Two upright guide posts of a wheel suspension need a common foot between the end walls of a sheet box. With x from the axle, y from the robot's centreline and z from the floor, in mm, the posts stand at x ±36, y 84 with their shoulders at z 46, each with a spigot 7.98 across and 2.5 long and an M6 thread in its end; the walls' inner faces are at x ±91 from y 60 outward, with M4 screws at z 59, y 72 and 160 in front, y 72 and 102 behind. The posts may pull up with 460 N and push sideways with 610 N together; the wheel, 168 across, turns between y 115.8 and 171 about z 84, with a boss 44 across that reaches in to y 106.5, and drops by 10; nothing may hang below z 39, and 400 are wanted yearly.

The posts must stand parallel, so their seats matter most: 8 mm holes, drilled and reamed in a jig after folding, that take the spigots with 0.02 mm of play. The rest is a channel of 3 mm S235, laser cut, with both ends folded up against the walls.

Each post pulls with 230 N, 55 mm from a wall. Taken as a beam on two supports, that is 12.7 N·m on 66 mm³ at the seat, where 44 mm of width is left: 192 MPa; the sideways push adds about 12, which is still below the yield of 235. In 2 mm sheet it would be 431 MPa.

The floor runs from y 60 to 112 and so stays 3.8 mm from the wheel's inner side, and 6 mm below its boss at full droop. Only the front wall has a screw as far out as y 160; a wing 16 mm high reaches it and clears the tyre by 4 mm at full droop. The nut on it leaves 2.7 mm and the end of an M4 x 8 screw 2 mm, so no longer screw may go in there. Self-clinching nuts in the ends let the screws go in from outside the box. The underside at z 43 leaves room for the button heads of the M6 screws.

The model, in FreeCAD:

```python
"""Post shelf. Carries the posts' feet between the guard's end walls."""

import FreeCAD as App
import Part
from FreeCAD import Vector

FRAME = 2
PLATE = 3
CLINCH = {4: (5.4, 7.9, 2), 5: (6.4, 8.7, 2), 6: (8.7, 11, 4)}  # shank, body, height
GUARD_HALF = 93
GUARD_IN = 60
POST_X = 36
POST_Y = 84
POST_SHELF_Z, POST_SHELF_OUT, POST_TAB, POST_WING = 43, 112, (51, 67), 168
POST_SHELF_SCREWS = {end: [(y, sum(POST_TAB) / 2) for y in ys] for end, ys in ((1, (72, 160)), (-1, (72, 102)))}
POSTS = [(POST_X, POST_Y), (-POST_X, POST_Y)]
POST_SEAT = 8


def fold(half, ys, zs, t):
    """A U of bent sheet, open at the top: half and zs are its outer faces; the inside radius is t."""
    def rounded(half, bottom, r):
        box = block((-half, half), ys, (bottom, zs[1]))
        corners = [e for e in box.Edges
                   if abs(e.CenterOfMass.z - bottom) < 1e-6 and abs(abs(e.CenterOfMass.x) - half) < 1e-6]
        return box.makeFillet(r, corners)

    return rounded(half, zs[0], 2 * t).cut(rounded(half - t, zs[0] + t, t))


def holes(points, d, depth, direction):
    """Round cutters from the points along the direction."""
    return [Part.makeCylinder(d / 2, depth, p, direction) for p in points]


def block(xs, ys, zs):
    return Part.makeBox(*(abs(b - a) for a, b in (xs, ys, zs)), Vector(min(xs), min(ys), min(zs)))


half = GUARD_HALF - FRAME
shelf = fold(half, (GUARD_IN, POST_SHELF_OUT), (POST_SHELF_Z, POST_TAB[1]), PLATE)
shelf = shelf.fuse(block((half, half - PLATE), (POST_SHELF_OUT, POST_WING), POST_TAB)).removeSplitter()
cutters = []
for s in (1, -1):
    cutters += holes([Vector(s * half, y, z) for y, z in POST_SHELF_SCREWS[s]], CLINCH[4][0], PLATE, Vector(-s, 0, 0))
cutters += holes([Vector(x, y, POST_SHELF_Z) for x, y in POSTS], POST_SEAT, PLATE, Vector(0, 0, 1))

result = shelf.cut(cutters)
Part.show(result)
```
